Design the pin on which a drone's arm folds. The axis is upright. Measured from the arm's mid-height, a knuckle on the arm fills the middle from -12 to +12 mm, and the two ears of a fork on the frame reach from 12.1 to 22 mm above and below. All the holes are 6 mm, in anodised aluminium.

The arm is swung by hand through 130 degrees before and after every flight, outdoors, with rain and grit about. At full thrust the pin carries about 800 N across the joint between knuckle and lower ear. It must not work loose in flight, yet a technician has to take it out with hand tools to change an arm. It goes in from above, and there is free space over and under the fork. We build 480 arms a year.

Strength isn't the question here: 800 N over a 5.96 mm section is 29 MPa in shear. Wear is, since grit gets into an open hinge and anodised bores are hard. I use stainless steel 420, turned, hardened through and ground, which resists both scoring and rust.

The diameter of 5.96 mm leaves 0.04 mm in the holes. That lets the pin go in by hand and keeps the arm's play small.

A head 9 mm across and 2 mm thick rests on the upper ear. Below the lower ear is a groove, 5 mm in diameter and 0.9 mm wide, for a standard retaining clip. It starts 44.05 mm under the head, just clear of the 44 mm fork, so the clip can't pinch the hinge. Nothing has to be pressed or riveted, and the pin comes out once the clip is off.

The lower end has a 0.5 mm chamfer to find the holes. The whole pin is 49 mm long.

The model, in CadQuery:

```python
"""Hinge pin."""

import cadquery as cq

HINGE_D = 6
FORK_Z = 22
CLIP_SEAT_D = 5
CLIP_SEAT_W = 0.9

PIN_R = HINGE_D / 2 - 0.02
PIN_PROFILE = [(PIN_R - 0.5, -FORK_Z - 3), (PIN_R, -FORK_Z - 2.5), (PIN_R, FORK_Z), (4.5, FORK_Z), (4.5, FORK_Z + 2)]
PIN_GROOVE = (CLIP_SEAT_D, -FORK_Z - 0.05 - CLIP_SEAT_W, -FORK_Z - 0.05)

pin = (
    cq.Workplane("XZ")
    .polyline([(0, PIN_PROFILE[0][1]), *PIN_PROFILE, (0, PIN_PROFILE[-1][1])])
    .close()
    .revolve(360, (0, 0), (0, 1))
)

d, z0, z1 = PIN_GROOVE
groove = (
    cq.Workplane("XZ")
    .polyline([(d / 2, z0), (HINGE_D, z0), (HINGE_D, z1), (d / 2, z1)])
    .close()
    .revolve(360, (0, 0), (0, 1))
)

result = pin.cut(groove)
```
